What touches the sheet is the shoe: it shapes molten polyethylene or polypropylene into a weld bead. Most seams are flat. For others the welder wants to cut a shoe to shape himself, so shoes are exchanged now and then.

Its back is the datum. It lies on a metal holder of 40 x 30 mm. Melt arrives on the axis through a 6 mm bore, at 210 to 240 °C and 51 cm³ a minute. Two M4 screws come through the holder 13.5 mm to either side of the axis, along the 40 mm, and reach 5.5 mm past the datum.

The tool travels at about 1 m a minute, along the 40 mm. Ahead of the shoe a hot air nozzle softens a strip 24 mm wide. The nozzle stands 26.75 mm from the axis and ends 13 mm past the datum; it must not touch the sheet. The shoe is turned round the axis and must clear it.

Order quantity is 2,000 a year, before spares.

PTFE stands melt at 240 °C, does not stick to it and can be carved with a knife. It is milled from plate, since it cannot be injection moulded.

The block is 40 x 30 x 16 mm. Its corners turn within 25 mm of the axis, clear of the nozzle, and its sole holds the nozzle 3 mm off the sheet.

A channel 18 mm wide and 3 mm deep forms the bead. At 51 cm³ a minute that gives 51,000 / 54 = 940 mm of seam a minute. The channel is open at the rear and closed 8 mm ahead of the axis, so melt cannot run out in front. The nose beyond it has a 4 mm bevel, which rides over small steps. The 6 mm melt bore widens to 9 mm where it enters the channel.

M4 threads cut in PTFE would soon tear. The back therefore has two M8 holes, 8 mm deep, for steel inserts with M4 inside. The rear one's drilled end stays 1.3 mm short of the channel's floor.

The part in OpenSCAD (millimetres):

```openscad
// Shoe. x runs along the melt's axis toward the sheet, y along the 40 mm. The back, which is the datum, lies at x = 296 and the sole at x = 312.

$fn = 96;

COARSE = [1.25, 6.8];  // ISO 261, M8: pitch, tap drill
DRILL_POINT = 140;  // degrees
TAP_ROOM = 2;  // pitches of core hole under a blind thread
SHOE_X = 296;
SOLE_X = 312;
SHOE_W = 40;
SHOE_H = 30;
SHOE_SCREW_Y = 13.5;
// the sole's channel forms the bead, 1 m a minute at full output; the nose leads, toward +y
BEAD_W = 18;
BEAD_H = 3;
BEAD_NOSE_Y = 8;
SHOE_BEVEL = 4;
SHOE_INSERT = [4, 8, 8];
DIE_BORE = 6;
SHOE_EDGE_R = 0.5;
BEAD_FLOOR_X = SOLE_X - BEAD_H;
BEAD_CORNER_R = 5;
SOLE_MOUTH_D = 9;
eps = 0.01;

// Extrudes a profile in y and z along x, from x.
module across(x, length) {
    translate([x, 0, 0])
        rotate([90, 0, 90])
            linear_extrude(length)
                children();
}

// A rectangle over the spans u and v.
module oblong(u, v, radius) {
    offset(r = radius)
        offset(delta = -radius)
            translate([u[0], v[0]])
                square([u[1] - u[0], v[1] - v[0]]);
}

// Revolves corners (radius, x) about a line along x.
module turn(profile) {
    rotate([0, 90, 0])
        rotate_extrude()
            polygon(profile);
}

// Blind coarse thread over its core hole, which ends in the drill's point.
module tapped(d, depth) {
    pitch = COARSE[0];
    core = COARSE[1];
    core_depth = depth + TAP_ROOM * pitch;
    turn([
        [0, -eps],
        [d / 2, -eps],
        [d / 2, depth],
        [core / 2, depth],
        [core / 2, core_depth],
        [0, core_depth + core / 2 / tan(DRILL_POINT / 2)]
    ]);
}

module bead_channel() {
    across(BEAD_FLOOR_X, BEAD_H + eps)
        oblong([-SHOE_W, BEAD_NOSE_Y], [-BEAD_W / 2, BEAD_W / 2], BEAD_CORNER_R);
}

module nose_bevel() {
    nose = SHOE_W / 2;
    linear_extrude(2 * SHOE_H, center = true)
        polygon([
            [SOLE_X + eps, nose - SHOE_BEVEL - eps],
            [SOLE_X + eps, nose + eps],
            [SOLE_X - SHOE_BEVEL - eps, nose + eps]
        ]);
}

module die_bore() {
    lead_in = (SOLE_MOUTH_D - DIE_BORE) / 2;
    turn([
        [0, SHOE_X - eps],
        [DIE_BORE / 2, SHOE_X - eps],
        [DIE_BORE / 2, BEAD_FLOOR_X - lead_in],
        [SOLE_MOUTH_D / 2, BEAD_FLOOR_X],
        [SOLE_MOUTH_D / 2, BEAD_FLOOR_X + eps],
        [0, BEAD_FLOOR_X + eps]
    ]);
}

module shoe() {
    difference() {
        across(SHOE_X, SOLE_X - SHOE_X)
            oblong([-SHOE_W / 2, SHOE_W / 2], [-SHOE_H / 2, SHOE_H / 2], SHOE_EDGE_R);
        bead_channel();
        nose_bevel();
        die_bore();
        for (y = [-SHOE_SCREW_Y, SHOE_SCREW_Y])
            translate([SHOE_X, y, 0])
                tapped(SHOE_INSERT[1], SHOE_INSERT[2]);
    }
}

shoe();
```
